Two of these join a robot's upper arm tube to the joint housings at its ends, 4,000 a year in all. Taking the housing's end face as z 0, the housing has a register of 106 mm, 2 mm deep, with ten M4 threads on a 96.5 mm circle, the first at 18°, and a 3 mm pin at 0° on that circle. The tube starts at z 3. It is 88.9 mm outside, but 87 mm over its first 4 mm to clear the heads of the M4 screws in the housing, bored to 80 mm for a depth of 36 mm, and has five countersunk holes for M4 screws at z 12, spaced 72° from 36° on. The joint must carry 150 N m in any direction without play, and wires with their plugs pass through the middle.

Play here would be multiplied at the arm's far end, so I bond the tube and use the screws as a lock. A spigot 79.9 mm across and 35 mm long fills the bored tube and leaves 0.05 mm all round for epoxy. Twisted by 150 N m, the bond sees 150 / 0.04 / (π × 80 × 35) = 0.4 MPa, which is little for epoxy.

The disc, 105.92 mm across and 5 mm thick, drops 2 mm into the housing's register. In bending, the most loaded of its ten screws takes 2 × 150 / (10 × 0.048) = 620 N. The spigot's wall is 6 mm, which gives the five crosswise M4 threads one and a half diameters, and the 68 mm bore leaves the wires plenty of room. It is a round part with holes, so it is turned from 6061-T6, drilled, and tapped crosswise in a jig.

The model, in CadQuery:

```python
"""Tube flange."""

import cadquery as cq

RECESS = 2  # depth of the housing's register
FLANGE_PLAY = 0.08
LAP_PLAY = 0.1  # play of a spigot that is bonded into a bored tube
LEAD_IN = 0.4
DOWEL_D = 3
CLEAR_D = 4.5
SCREW_D = 4

FLANGE_D, FLANGE_CIRCLE = 106, 96.5
FLANGE_N = 10
TUBE_FLANGE_TOP, TUBE_SEAT_D, TUBE_LAP, TUBE_SCREW_Z = 3, 80, 35, 9
BORE_D = 68

TUBE_SPIGOT_D = TUBE_SEAT_D - LAP_PLAY
TUBE_SCREW_ANGLES = range(36, 360, 72)

# flange and spigot
spigot = cq.Workplane("XY").circle(TUBE_SPIGOT_D / 2).extrude(TUBE_FLANGE_TOP + TUBE_LAP)
part = (
    cq.Workplane("XY", origin=(0, 0, -RECESS))
    .circle((FLANGE_D - FLANGE_PLAY) / 2)
    .extrude(RECESS + TUBE_FLANGE_TOP)
    .edges("%CIRCLE")
    .chamfer(LEAD_IN)
    .union(spigot)
    .faces(">Z")
    .workplane()
    .hole(BORE_D)
    .faces(">Z")
    .edges()
    .chamfer(1)
    .faces("<Z")
    .edges(cq.selectors.RadiusNthSelector(0))
    .chamfer(1)
)

# screw holes and dowel hole in the flange
flange_top = cq.Workplane("XY", origin=(0, 0, TUBE_FLANGE_TOP))
part = (
    part.copyWorkplane(flange_top)
    .polarArray(FLANGE_CIRCLE / 2, 180 / FLANGE_N, 360, FLANGE_N)
    .hole(CLEAR_D)
    .copyWorkplane(flange_top)
    .pushPoints([(FLANGE_CIRCLE / 2, 0)])
    .hole(DOWEL_D)
)

# tapped holes through the spigot's wall, at their major diameter
screw = (
    cq.Workplane("YZ", origin=(0, 0, TUBE_FLANGE_TOP + TUBE_SCREW_Z))
    .circle(SCREW_D / 2)
    .extrude(FLANGE_D / 2)
)
for angle in TUBE_SCREW_ANGLES:
    part = part.cut(screw.rotate((0, 0, 0), (0, 0, 1), angle))

result = part
```
